In a cable terminal, a screw pushes a shoe rearwards and clamps the conductor on a copper pad. This part closes the force between screw and pad, so that the plastic around it carries none. It stands still.

- Room: 11.1 mm wide, 14.35 long front to back, 10.1 high.
- Screw: M6 × 1, from the front, centred in the width, 5.3 mm above the room's floor.
- Inside, from the back: pad 1.5 mm thick and 7 wide, 7.2 mm opening for the conductor, shoe 1 mm thick and 7 wide. Pad and conductor run through vertically.
- The withdrawn shoe stops against this part.
- Load: 3.3 kN at 4 N m, many times over.
- Indoor panels, −20 to +60 °C.
- 600,000 a year, at low cost.

Pad, opening and shoe need 9.7 mm of the length, which leaves 4.65 mm for both end walls. A block with a milled window would do it, but at this number a folded strip is cheaper: DC01 steel, 1.5 mm thick and 10 mm high.

One thickness would hold only a pitch and a half of thread. The strip's ends therefore overlap at the front and are drilled and tapped together, giving three pitches in 3.05 mm. The inner end reaches into the far corner, where the outer lap's bend backs it up; 0.9 mm of steel remains beside the thread there.

The inside is 8 mm wide, so pad and shoe have 0.5 mm on each side. Three of the bends are 0.4 mm in radius inside, which leaves 7.2 mm of the rear wall flat. At 0.75 mm only 6.5 mm would be flat, and the square edges of the 7 mm pad would foul the bends by 0.04 mm. The withdrawn shoe would foul the bend into the inner lap just as much. The fourth, which backs up the inner lap's chamfered end, stays at 0.75 mm, or that end would stand clear of it. Spread over the rear wall, 3.3 kN bends it to roughly 700 to 1,050 MPa, far above what soft DC01 bears. The cage is case-hardened after tapping, then zinc plated against rust and at once baked at 200 °C for 8 hours. Without the baking, hydrogen from the plating could crack the hard steel under the clamp's standing load.

The part in OpenSCAD (millimetres):

```openscad
// Cage.
// Origin on the screw's axis, at the cage's front face; y points rearwards, z up. The room's floor is at z = -5.3.

$fn = 96;

PLAY = 0.1;  // on each side in a moulded seat
RIM_Z = 20.5;
COLLAR_Y = 14.8;
SCREW_Z = 27;
THROAT_D = 7.2;  // passes the 7.0 gauge of IEC 60947-1 for rigid 25 mm2 and flexible 16 mm2
THREAD_D = 6;
STRIP_T = 1.5;
PAD_Y = COLLAR_Y + THROAT_D / 2 + PLAY;
SHOE_T = 1;
CAGE_W = 11;
CAGE_H = 10;
CAGE_T = 1.5;
CAGE_R = 0.75;  // inside the bend that backs up the inner lap
TIGHT_R = 0.4;  // inside the other three, to clear the edges of pad and shoe
LAP_GAP = 0.05;
INNER_LAP = 3.9;
OUTER_LAP = 5;
LAP_C = 0.4;
WINDOW = 7.2;  // also the stroke: the shoe runs from the laps right onto the pad
LAPS = 2 * CAGE_T + LAP_GAP;
OPEN_Y = PAD_Y - WINDOW - SHOE_T;
CAGE_Y = OPEN_Y - LAPS;
CAGE_BACK = PAD_Y + STRIP_T + CAGE_T;
CAGE_L = CAGE_BACK - CAGE_Y;
DECK_T = 1.2;
DECK_Z = RIM_Z + DECK_T;

eps = 0.01;

bend_r = CAGE_R + CAGE_T;  // outside of the bend that backs up the inner lap
tight_r = TIGHT_R + CAGE_T;  // outside of the other three
side = CAGE_W / 2 - tight_r;
rear = CAGE_L - tight_r;
inner = LAPS - CAGE_T + tight_r;

// Centre, start angle and inside radius of each bend, clockwise from the outer lap
bends = [
    [bend_r - CAGE_W / 2, bend_r, 270, CAGE_R],
    [-side, rear, 180, TIGHT_R],
    [side, rear, 90, TIGHT_R],
    [side, inner, 0, TIGHT_R]
];

// One face of the strip, round all four bends, that far out from the inside
function face(out, steps = $fn / 4) = [
    for (b = bends, i = [0 : steps])
        let (a = b[2] - 90 * i / steps, r = b[3] + out)
        [b[0] + r * cos(a), b[1] + r * sin(a)]
];

function reversed(p) = [for (i = [len(p) - 1 : -1 : 0]) p[i]];

// One strip folded to a loop; its lapped ends carry the thread, and the inner one bears in the far corner
module strip() {
    polygon(concat(
        [[OUTER_LAP, 0]],
        face(CAGE_T),
        [[LAP_C - INNER_LAP, LAPS - CAGE_T],
         [-INNER_LAP, LAPS - CAGE_T + LAP_C],
         [-INNER_LAP, LAPS]],
        reversed(face(0)),
        [[OUTER_LAP, CAGE_T]]
    ));
}

module cage() {
    difference() {
        translate([0, 0, DECK_Z - SCREW_Z])
            linear_extrude(height = CAGE_H)
                strip();
        translate([0, -eps, 0])
            rotate([-90, 0, 0])
                cylinder(d = THREAD_D, h = CAGE_L / 2 + eps);
    }
}

cage();
```
